To keep snips shut in a pouch, a thumb-worked latch swings on a 5.9 mm shoulder on one handle and hooks a 5.9 mm post on the other. The shoulder leaves 2.7 mm under its 7.6 mm cap, of which a friction washer takes 0.7 mm, the post has a 7.6 mm cap whose underside is 0.5 mm higher, and the post's axis stands 23.5 mm from the pivot at full squeeze and may spring back to 24.5 mm at most, or the tips uncross. The tool's spring pulls on the hook with about 23 N, the latch must not work loose when carried, and 30,000 are needed a year for damp, oily use.

The height under the cap sets the thickness: 2.7 less 0.7 leaves 2 mm. At 23 N strength hardly matters, but the hook rubs on a steel post, so the latch is blanked from C45 strip, hardened and blackened.

A 6.1 mm hole turns on the shoulder with 0.2 mm of play. The hub's 6.4 mm radius leaves a web of 3.3 mm round it, enough for clean piercing.

The notch opens to one side and holds the post about 24.4 mm from the pivot. A full squeeze therefore frees the hook by about 0.9 mm, and on release the tips stay crossed. The notch's outer wall is slanted, so the spring's pull draws the hook further onto the post.

Beyond the notch the latch runs on to about 40 mm from the pivot, which gives the thumb a tab to push. The corners are rounded for the die and the hand.

The part in OpenSCAD (millimetres):

```openscad
// Latch.

$fn = 96;
ARC_STEPS = 24; // segments in each rounded corner

LATCH_T = 2;
LATCH_R = 6.4;
LATCH_HOLE = 6.1;
LATCH = [
    [0, -LATCH_R, 0], [2, -LATCH_R, 20], [9, -5.7, 40], [17.2, -6.8, 3],
    [21.4, 2.3, 2.9], [28.1, 1.7, 2.9], [25.7, -7.1, 1.2],
    [33.5, -5.2, 12], [43, 1, 3], [29, 7, 14], [14.5, 4.6, 40],
    [2, LATCH_R, 12], [0, LATCH_R, 0]
];

function xy(corner) = [corner[0], corner[1]];

// Points of the arc of radius r that rounds corner p between points a and b.
function corner_arc(a, p, b, r) =
    let (
        d1 = (p - a) / norm(p - a),
        d2 = (b - p) / norm(b - p),
        turn = atan2(cross(d1, d2), d1 * d2),
        side = sign(turn),
        start = p - d1 * r * tan(abs(turn) / 2),
        centre = start + side * r * [-d1[1], d1[0]],
        from = atan2(d1[1], d1[0]) - side * 90
    )
    [for (i = [0 : ARC_STEPS])
        let (angle = from + turn * i / ARC_STEPS)
        centre + r * [cos(angle), sin(angle)]];

// A polygon from corners [x, y, radius].
module rounded(corners) {
    n = len(corners);
    polygon([
        for (i = [0 : n - 1])
            let (
                p = xy(corners[i]),
                r = corners[i][2],
                a = xy(corners[(i + n - 1) % n]),
                b = xy(corners[(i + 1) % n])
            )
            each (r > 0 ? corner_arc(a, p, b, r) : [p])
    ]);
}

linear_extrude(LATCH_T)
    difference() {
        union() {
            circle(r = LATCH_R);
            rounded(LATCH);
        }
        circle(d = LATCH_HOLE);
    }
```
